In a vacuum cleaner with two motors, air must not leak back through the one that is switched off. This loose part lies under each fan and closes its port. Heights are from the plate that it lies on.
- Port: 60.4 mm across at the plate's surface, with four guard bars flush with it, which leave gaps of at most 11 mm.
- Six upright guides stand round it at a radius of 34.8 mm.
- The fan's casing is 20 mm above the plate, with an eye of 52 mm. The part must not block the eye when lifted.
- Leave at least 1,250 mm² for the air.
- Lifts with the airflow, falls by its weight; up to 24 kPa holds it shut.
- Damp air, fine dust.
- 40,000 a year.

No spring or hinge is needed if the disc is light enough for the air to lift. In PP it weighs about 7 g, and 0.07 N over the port's 2,830 mm² is only 25 Pa.

The disc is 68 mm across and 2 mm thick. It overlaps the port by 3.8 mm, so it still covers it when it lies 0.8 mm off centre against a guide. At 24 kPa the guard bars back it up, so 2 mm is ample.

Six fins on top, 9 mm high, stop against the casing just outside the eye, at radii of 27 to 33 mm. The disc then lifts 9 mm, and between the fins air reaches the eye through 2π × 27 × 9 less the fins, about 1,430 mm².

It is injection moulded and parted at its flat sealing face, so the fins point into one half of the mould.

The model, in FreeCAD:

```python
"""Check disc. It lifts with the airflow until its fins meet the motor, and shuts the port of a motor that stands."""

import math

import FreeCAD as App
import Part
from FreeCAD import Vector

disc_r = 34
disc_h = 11

disc = Part.makeCone(disc_r, disc_r - 0.05, 2)

# Drafted ribs, with their roots on the disc
rib_r = disc_r - 4
draft = (disc_h - 2) * math.tan(math.radians(0.6))
# The wedge narrows along Y, so it is stood up to narrow along Z
rib = Part.makeWedge(
    rib_r - 3, 2, -0.9, -0.9 + draft, rib_r - 3 + draft,
    rib_r + 3, disc_h, 0.9, 0.9 - draft, rib_r + 3 - draft,
).rotated(Vector(0, 0, 0), Vector(1, 0, 0), 90)
ribs = [rib.rotated(Vector(0, 0, 0), Vector(0, 0, 1), i * 60) for i in range(6)]

result = disc.multiFuse(ribs).removeSplitter()
Part.show(result)
```
